- Top of a small quadcopter's body, reaching out to four rotors; wires run inside each arm.
- Datum: joint plane with the belly z = 0, origin midway between the rotors, nose toward −y.
- Motors: 8.5 mm cans, axes (±54.5, ±45.3), tops at z 4.7; a 2.9 mm drive post passes up through.
- u runs outward from each rotor axis, 30° from x. 1.4 mm screws come from below at u −43 (belly), −20.5 and −13.5 (leg cover).
- Light strip under z = 0: 1.3 mm holes at u −38.7 and −27.9.
- Lens: clear cover under each arm from u −25 to the body, showing at both sides; tied at the screws at u −43 and −20.5.
- Guard strut: u −38.9 to −35.5, 4.4 wide; its hook catches at z 3.8.
- Belly outline: 28.6 wide, y −46.2 to 31.5.
- Battery cage: plate at z −1 to 0, with a 6.4 mm wide slot at the tail; top of the battery pack at z −1.3.
- Circuit board: top at z 4.2, screws at (±8, 7.5), (±6.6, −29.5).
- Button 7.6 mm at y 12.3; light window 8 x 1.2 at y 23.5.
- Blades sweep radius 35 above z 9.5.
- Hard landing: 20 N upward at each rotor.
- 200,000 a year, on show.

The landing load puts 20 N × 43 mm = 0.86 N m on each arm at the belly screw. A joint there would be the weak point, so body and arms are one ABS injection moulding, with a 1 mm radius where they meet. Each arm is open below, so the lens screwed on there must carry the tension of its underside.

- **Walls.** The body's sides are 1 mm. The crown is 1.5 mm, stiff enough to need no stiffening ribs, which would sink its painted face.
- **Motors.** Each can presses into a sleeve of 8.45 ± 0.045 mm over 2.8 mm; a wider, tapered mouth leads it in. The hole above is 3.3 mm, so the drive post passes with the motor.
- **Screws.** Bosses are 3 mm with 1.1 mm pilots. Those for the leg cover reach 0.8 mm below the joint, and the outer one locates it.
- **Guard.** A tapered seat takes the strut, and a ledge at z 3.8 holds its hook.
- **Wires.** Two notched ribs in each arm pinch them clear of the bosses. At the wires the notches are 1.23 and 0.82 mm wide, for pairs of 1.4 and 1.0 mm pressed in side by side. Notches as wide as the pairs at their floor would, with their draft, leave 0.03 and 0.02 mm of play at the wires and hold nothing.

Paint covers the outside only, so the press fits keep their size.

The part in CadQuery (millimetres):

```python
"""Upper shell."""

import math
import cadquery as cq

ROTOR_X, ROTOR_Y, ARM_ANGLE = 54.5, 45.3, 30
ROTORS = {"front left": (1, -1, 48), "front right": (-1, -1, 128), "rear right": (-1, 1, 52), "rear left": (1, 1, 128)}  # side, end, blade angle
WALL = 1.0
RIB = 1.0
DRAFT = 1.5
RIB_DRAFT = 0.6
PLAY = 0.1
LEAD_IN = 0.3
CROWN_WALL = 1.5  # the painted crown is stiff without ribs, which would sink it
SHORT_SCREW = 4
POD_SCREW = 5
ROOT_SCREW = 6
BOSS_D = 3.0
PILOT_D = 1.1
TIP_ROOM = 0.55
SPIGOT = 0.8
POD_HEAD_Z, ROOT_HEAD_Z = -2.1, -3  # where the heads of the arm screws bear
NOSE_Y, TAIL_Y, CROWN_N = -46.2, 31.5, 2.6
HALF_WIDTH, CROWN, BELLY = 14.3, 10, 20
FUSELAGE = [(-47, 4, 2.7, 9.4), (-44, 8, 4.9, 12.6), (-41, 10.6, 6.5, 15), (-37, 12.8, 8, 17.3), (-33, 14, 8.9, 18.8), (-29, HALF_WIDTH, 9.4, 19.5),
            (-18, HALF_WIDTH, 9.9, BELLY), (0, HALF_WIDTH, CROWN, BELLY), (20, HALF_WIDTH, CROWN, BELLY), (33, HALF_WIDTH, 9.9, BELLY)]
TONGUE_W = 6  # locates the tail in the cage; it is as short as a spigot, so that the stub of the gate under it has 0.5 of room over the pack
BUTTON_Y = 12.3
BUTTON_D = 7.6
BUTTON_SEAT = 8.1
BUTTON_PLAY = 0.4
FLANGE_D = 9.4
KEY_D = 1.2
FLANGE_Z = BUTTON_SEAT - BUTTON_PLAY - RIB
WINDOW_Y, WINDOW_L, WINDOW_W = 23.5, 8, 1.2
ARM_H, POD_H = 5.7, 4.7
ARM = [(-54, 7.2, ARM_H, 1.8), (-43, 5.5, ARM_H, 1.8), (-34, 5.2, ARM_H, 1.8), (-25, 5.1, 5.3, 1.9), (-16, 5.1, 4.8, 2.3), (-10, 6, 4.6, 2.8), (-5, 7.9, POD_H, 3.2),
       (-2, 8.4, POD_H, 3.4), (1, 7.8, POD_H, 3.4), (4, 6.3, 4.5, 3.2), (6, 4.8, 4.1, 3), (8, 2.9, 3.3, 2.6), (9.3, 1.4, 2.2, 2.4), (9.7, 0.6, 1.2, 2.2)]
ARM_ROOM = [(-55, 5, 4, 2.4), (-47, 3.9, 4, 2.4), (-41, 3.1, 4.1, 2.4), (-34, 2.8, 4.1, 2.4), (-25, 3.2, 3.9, 2.3), (-16, 4.1, 3.7, 2.3), (-10, 4.9, 3.6, 2.8), (-5, 6.8, 3.7, 3.2),
            (-2, 7.4, 3.7, 3.4), (1, 6.7, 3.7, 3.4), (4, 5.1, 3.5, 3.2), (6, 3.5, 3, 3), (7.8, 1.6, 2.2, 2.6)]
CREST = [(-52, 0.4, 6.8), (-43, 0.4, 6.3), (-34, 0.5, 6.3), (-25, 0.8, 5.9), (-19, 1.3, 5.4), (-14, 2.1, 5), (-10, 3.2, 4.9), (-6.5, 4, 4.9), (-3, 4.2, 4.9)]  # u, half width, height
CREST_FLANK = (1.6, 2.2)  # its flanks run out and down into the arm
ROOT_BLEND = 1  # between each arm and the fuselage
LIT_U, LIT_EDGE = -25, [(-33, 4.4), (-44, 4.8), (-56, 6.9)]  # the lens shows beside the arm from here to the fuselage
DISC = [(6, 5.7), (7.1, 1.5)]  # raised cap over the motor: radius, height
VENT_L, VENT_W, VENT_SLOTS, VENT_HOLES = 2.6, 1.4, [(-8.8, 0), (-8.2, 2.9), (-8.2, -2.9)], [(-6.6, 4.8), (-6.6, -4.8)]
ROOT_U = -43
POD_SCREWS = [(-13.5, 0), (-20.5, 0)]
COMBS, MOTOR_LANE, LIGHT_LANE, WIRE_Z = (-24.3, -41), -2.05, 2, 1.1  # cross ribs whose notches pinch each pair of wires
WIRE_GRIP = 0.2  # a notch's floor is this much narrower than its pair
MOTOR_D = 8.5
MOTOR_Z = 4.7
MOTOR_GRIP = 0.05
SEAT_L = 2.8
SPINDLE_D = 2.9
STRUT_U = -35.5
STRUT_L = 3.4
STRUT_W = 4.4
STRUT_SEAT = 5.3
STRUT_CATCH = 3.8
PEG_TIP = 2.2
PEG_W = 1.6
HOOK_T = 0.8
SLIT = 1.0
HEEL_T = 0.9
PEG_PLAY = 0.05
PEG_L = HOOK_T + SLIT + HEEL_T
BOARD_T = 1.0
BOARD_Z = 3.2
BOARD_TOP = BOARD_Z + BOARD_T
BOARD_SCREWS = [(8, 7.5), (-8, 7.5), (6.6, -29.5), (-6.6, -29.5)]
PROP_X, PROP_Y = 10.2, 20.5  # short ribs behind the arm roots, which back the board's edges at its sockets
STRIP_U = -33.3
STRIP_W = 5
STRIP_T = 0.8
STRIP_PINS = (-5.4, 5.4)
STRIP_PIN_D = 1.2
MOTOR_WIRE, LIGHT_WIRE = 0.7, 0.5


def slope(degrees):
    return math.tan(math.radians(degrees))


def corner(side, end):
    """The place of an arm: origin on the rotor axis, x outward."""
    return cq.Location((side * ROTOR_X, end * ROTOR_Y, 0), (0, 0, 1), end * (90 - side * (90 - ARM_ANGLE)))


CORNERS = [corner(side, end) for side, end, _ in ROTORS.values()]


def gather(shapes):
    return cq.Workplane(obj=cq.Compound.makeCompound(shapes))


def at_corners(body):
    """A copy of the body in each arm."""
    return gather([body.val().moved(place) for place in CORNERS])


def even(rows, count):
    """Rows at even steps, on curves that pass through the given ones and never overshoot them."""
    steps = [math.hypot(b[0] - a[0], max(abs(v - u) for u, v in zip(a[1:], b[1:]))) for a, b in zip(rows, rows[1:])]
    rates = [[(v - u) / h for u, v in zip(a, b)] for a, b, h in zip(rows, rows[1:], steps)]
    slopes = [rates[0], *([2 * p * q / (p + q) if p * q > 0 else 0 for p, q in zip(a, b)] for a, b in zip(rates, rates[1:])), rates[-1]]
    out = []
    for i in range(count):
        s, k = i * sum(steps) / (count - 1), 0
        while k < len(steps) - 1 and s > steps[k]:
            s, k = s - steps[k], k + 1
        t, h = s / steps[k], steps[k]
        out.append([(1 + 2 * t) * (1 - t) ** 2 * a + t * (1 - t) ** 2 * h * p + t * t * (3 - 2 * t) * b + t * t * (t - 1) * h * q
                    for a, b, p, q in zip(rows[k], rows[k + 1], slopes[k], slopes[k + 1])])
    return out


def inset(rows, wall, columns):
    """The rows of a surface that lies one wall further in."""
    near = [(rows[max(k - 1, 0)], rows[min(k + 1, len(rows) - 1)]) for k in range(len(rows))]
    return [[v - wall * math.hypot(1, (b[i] - a[i]) / (b[0] - a[0])) * (i in columns) for i, v in enumerate(row)] for row, (a, b) in zip(rows, near)]


def arch(x, half, high, n, base=0, draft=DRAFT):
    """Half a superellipse across x, whose flanks lean in by the draft. n: 2 is an ellipse, 4 is full."""
    lean, turns = slope(draft) * high, [k * math.pi / 400 for k in range(401)]
    rise = [abs(math.sin(t)) ** (2 / n) if 0 < k < 400 else 0 for k, t in enumerate(turns)]
    fine = [((half - lean * r) * math.copysign(abs(math.cos(t)) ** (2 / n), math.cos(t)), base + high * r) for t, r in zip(turns, rise)]
    run = [0]
    for a, b in zip(fine, fine[1:]):
        run.append(run[-1] + math.dist(a, b))
    points, i = [fine[0]], 0
    for k in range(1, 12):
        s = run[-1] * k / 12
        while run[i + 1] <= s:
            i += 1
        t = (s - run[i]) / (run[i + 1] - run[i])
        points.append(tuple(a + (b - a) * t for a, b in zip(fine[i], fine[i + 1])))
    points.append(fine[-1])
    ways = [cq.Vector(0, -lean, way * high).normalized() * (run[-1] / 12) for way in (1, -1)]
    return cq.Edge.makeSpline([cq.Vector(x, y, z) for y, z in points], tangents=ways, parameters=list(range(13)), scale=False)


def trim(body, point, outward):
    """Cuts off what lies beyond a plane."""
    return body.cut(cq.Workplane(cq.Plane(point, (1, 0, 0), outward)).rect(300, 300).extrude(100))


def dome(rows, wall, count):
    """A smooth half body above the seam, through rows (x, half width, height, fullness). A room reaches a little past the seam."""
    past = 0.3
    wires = [cq.Wire.assembleEdges([arch(x, half, high + past, n, -past, 2 * DRAFT if high < 8 else DRAFT),
                                    cq.Edge.makeLine(cq.Vector(x, half, -past), cq.Vector(x, -half, -past))])
             for x, half, high, n in even(inset(rows, wall, (1, 2)), count)]
    body = cq.Workplane(obj=cq.Solid.makeLoft(wires))
    return body if wall or rows is ARM_ROOM else trim(body, (0, 0, 0), (0, 0, -1))


def fuselage(wall=0.0):
    """The upper half of the fuselage, or the room in it."""
    rows = [(y, half, crown - wall * (CROWN_WALL / WALL - 1), CROWN_N) for y, half, crown, _ in FUSELAGE]
    body = dome(rows, wall, 26).rotate((0, 0, 0), (0, 0, 1), 90)
    body = trim(body, (0, NOSE_Y + wall, 0), (0, -1, slope(1)))
    return trim(body, (0, TAIL_Y - wall, 0), (0, 1, slope(1)))


def arm_room(wall=0.0):
    return dome(ARM_ROOM, wall, 32)


def peg(d, free, root, draft=1.0):
    """A round post or pin, d across at its free end and thicker toward its root."""
    length = abs(root - free)
    return cq.Workplane(obj=cq.Solid.makeCone(d / 2, d / 2 + length * slope(draft), length, cq.Vector(0, 0, free), cq.Vector(0, 0, root - free)))


def block(x0, x1, y0, y1, free, root, draft=RIB_DRAFT):
    """A rib or pad with these sizes at its free end, and thicker toward its root."""
    length, width, e = abs(x1 - x0), abs(y1 - y0), abs(root - free) * slope(draft)
    return (
        cq.Workplane("XY", origin=((x0 + x1) / 2, (y0 + y1) / 2, free))
        .rect(length, width)
        .workplane(offset=root - free)
        .rect(length + 2 * e, width + 2 * e)
        .loft(ruled=True)
    )


def pilot(mouth, floor, d=PILOT_D, lead=0.15, taper=LEAD_IN):
    """A cored hole with a lead-in at its mouth."""
    return (
        cq.Workplane("XZ")
        .polyline([(0, mouth), (d / 2 + lead, mouth), (d / 2, mouth + math.copysign(taper, floor - mouth)), (d / 2, floor), (0, floor)])
        .close()
        .revolve(360, (0, 0, 0), (0, 1, 0))
    )


def crest():
    """The raised spine of an arm: a narrow ridge at the root, which spreads to a flat at the pod."""
    out, down = CREST_FLANK
    return cq.Workplane(obj=cq.Solid.makeLoft([
        cq.Wire.makePolygon([cq.Vector(u, half + out, z - down), cq.Vector(u, half, z), cq.Vector(u, -half, z), cq.Vector(u, -half - out, z - down)], close=True)
        for u, half, z in even(CREST, 18)]))


def comb(u, hand):
    """A rib across an arm, with a notch into which each pair of wires is pressed. hand: 1 or -1; the motor's notch lies toward the craft's waist, like its socket."""
    rib = block(u - RIB / 2, u + RIB / 2, -STRIP_W, STRIP_W, LEAD_IN, ARM_H)
    for v, d in ((hand * MOTOR_LANE, MOTOR_WIRE), (hand * LIGHT_LANE, LIGHT_WIRE)):
        rib = rib.cut(block(u - 1, u + 1, v - d + WIRE_GRIP / 2, v + d - WIRE_GRIP / 2, WIRE_Z + d / 2 + PLAY, 0, 2))
    return rib.intersect(arm_room(-WALL / 2))


def arm_skin():
    disc = (
        cq.Workplane("XZ")
        .polyline([(0, DISC[0][1]), (0, DISC[-1][1]), *DISC[::-1]])
        .close()
        .revolve(360, (0, 0, 0), (0, 1, 0))
        .edges(">Z")
        .fillet(0.4)
    )
    rebate = (  # rebates that let the lens show
        cq.Workplane("XY", origin=(0, 0, -1))
        .moveTo(*LIT_EDGE[0])
        .threePointArc(LIT_EDGE[1], LIT_EDGE[2])
        .lineTo(LIT_EDGE[-1][0], 10)
        .lineTo(LIT_U, 10)
        .lineTo(LIT_U, LIT_EDGE[0][1])
        .close()
        .extrude(ARM_H + 2)
    )
    return dome(ARM, 0, 36).union(crest()).union(disc).cut(rebate).cut(rebate.mirror("XZ"))


def strut_slot():
    """The slot in an arm for the hook and heel of the guard's strut"""
    return (
        cq.Workplane("XY", origin=(STRUT_U - PEG_L / 2, 0, PEG_TIP - LEAD_IN))
        .placeSketch(cq.Sketch().rect(PEG_L + 2 * PEG_PLAY, PEG_W + 0.5).vertices().fillet(0.3))
        .extrude(STRUT_SEAT + PLAY - PEG_TIP + LEAD_IN, taper=-RIB_DRAFT)
    )


# inside each arm
fittings = peg(BOSS_D, 0, ARM_H - 0.7).translate((ROOT_U, 0, 0))
fittings = fittings.union(block(ROOT_U, STRIP_U + STRIP_PINS[0], -RIB / 2 - 0.2, RIB / 2 + 0.2, 0.05, ARM_H - 0.8))  # keels
fittings = fittings.union(block(STRIP_U + STRIP_PINS[1], POD_SCREWS[0][0], -RIB / 2, RIB / 2, 0, POD_H - 0.4))
for u, v in POD_SCREWS:
    fittings = fittings.union(peg(BOSS_D, -SPIGOT, POD_H - 0.6).translate((u, v, 0)))
for s in STRIP_PINS:  # the light strip's posts and pins
    fittings = fittings.union(peg(STRIP_PIN_D + 1, 0, ARM_H - 1.1).translate((STRIP_U + s, 0, 0)))
    fittings = fittings.union(peg(STRIP_PIN_D - 0.05, -STRIP_T, 0).translate((STRIP_U + s, 0, 0)))
fittings = fittings.union(block(STRUT_U - STRUT_L, STRUT_U + 2, -STRUT_W / 2, STRUT_W / 2, STRUT_CATCH, ARM_H - 1.3))  # ledge for the strut's hook
fittings = fittings.union(peg(MOTOR_D + 2 * RIB + 0.1, 0, MOTOR_Z, 2.5))  # motor sleeve

# vents inboard of a motor
openings = cq.Workplane("XY").pushPoints(VENT_SLOTS).slot2D(VENT_L, VENT_W).extrude(POD_H + 1)
openings = openings.union(cq.Workplane("XY").pushPoints(VENT_HOLES).circle(VENT_W / 2).extrude(POD_H + 1))
openings = openings.union(pilot(0, MOTOR_Z, MOTOR_D - MOTOR_GRIP, 0.15, MOTOR_Z - SEAT_L))  # seat of the 8520 can
openings = openings.union(cq.Workplane("XY").circle(SPINDLE_D / 2 + 0.2).extrude(DISC[0][1] + 1))
openings = openings.union(pilot(0, ROOT_HEAD_Z + ROOT_SCREW + TIP_ROOM).translate((ROOT_U, 0, 0)))
for u, v in POD_SCREWS:
    openings = openings.union(pilot(-SPIGOT, POD_HEAD_Z + POD_SCREW + TIP_ROOM).translate((u, v, 0)))
openings = openings.union(
    block(STRUT_U - STRUT_L - 2 * PLAY, STRUT_U + PLAY, -STRUT_W / 2 - PLAY, STRUT_W / 2 + PLAY, STRUT_SEAT, ARM_H + 2, 20))  # seat of the guard's strut
openings = openings.union(strut_slot())

shell = fuselage().union(at_corners(arm_skin()))
shell = (
    shell.edges()
    .filter(lambda e: e.Center().z > PLAY and HALF_WIDTH / 2 < abs(e.Center().x) < HALF_WIDTH + 0.5)  # where the arms meet the fuselage
    .fillet(ROOT_BLEND)
)
shell = shell.cut(fuselage(WALL))
shell = shell.cut(at_corners(arm_room())).union(at_corners(fittings)).cut(at_corners(openings))
shell = shell.union(gather([comb(u, side * end).val().moved(corner(side, end)) for side, end, _ in ROTORS.values() for u in COMBS]))

# for the flight board and the button
posts = peg(FLANGE_D + 0.6, BUTTON_SEAT, CROWN).translate((0, BUTTON_Y, 0))
posts = posts.union(peg(KEY_D, FLANGE_Z - 0.4, CROWN).translate((0, BUTTON_Y - FLANGE_D / 2 - 0.2, 0)))
for x, y in BOARD_SCREWS:
    posts = posts.union(peg(BOSS_D, BOARD_TOP, CROWN).translate((x, y, 0)))
for side, end, _ in ROTORS.values():
    posts = posts.union(block(side * PROP_X, side * HALF_WIDTH, end * PROP_Y - RIB / 2, end * PROP_Y + RIB / 2, BOARD_TOP, CROWN))
shell = shell.union(posts.intersect(fuselage(WALL / 2)))

shell = shell.union(block(-TONGUE_W / 2, TONGUE_W / 2, TAIL_Y - WALL, TAIL_Y, -SPIGOT, 0, 0))
for x, y in BOARD_SCREWS:
    shell = shell.cut(pilot(BOARD_TOP, BOARD_Z + SHORT_SCREW + TIP_ROOM).translate((x, y, 0)))
shell = shell.cut(pilot(BUTTON_SEAT, CROWN + 1, BUTTON_D + 0.3).translate((0, BUTTON_Y, 0)))
shell = shell.cut(
    cq.Workplane("XY", origin=(0, WINDOW_Y, CROWN - 2))
    .slot2D(WINDOW_L + 2 * PLAY, WINDOW_W + 2 * PLAY, 90)
    .extrude(3)
)

result = shell
```
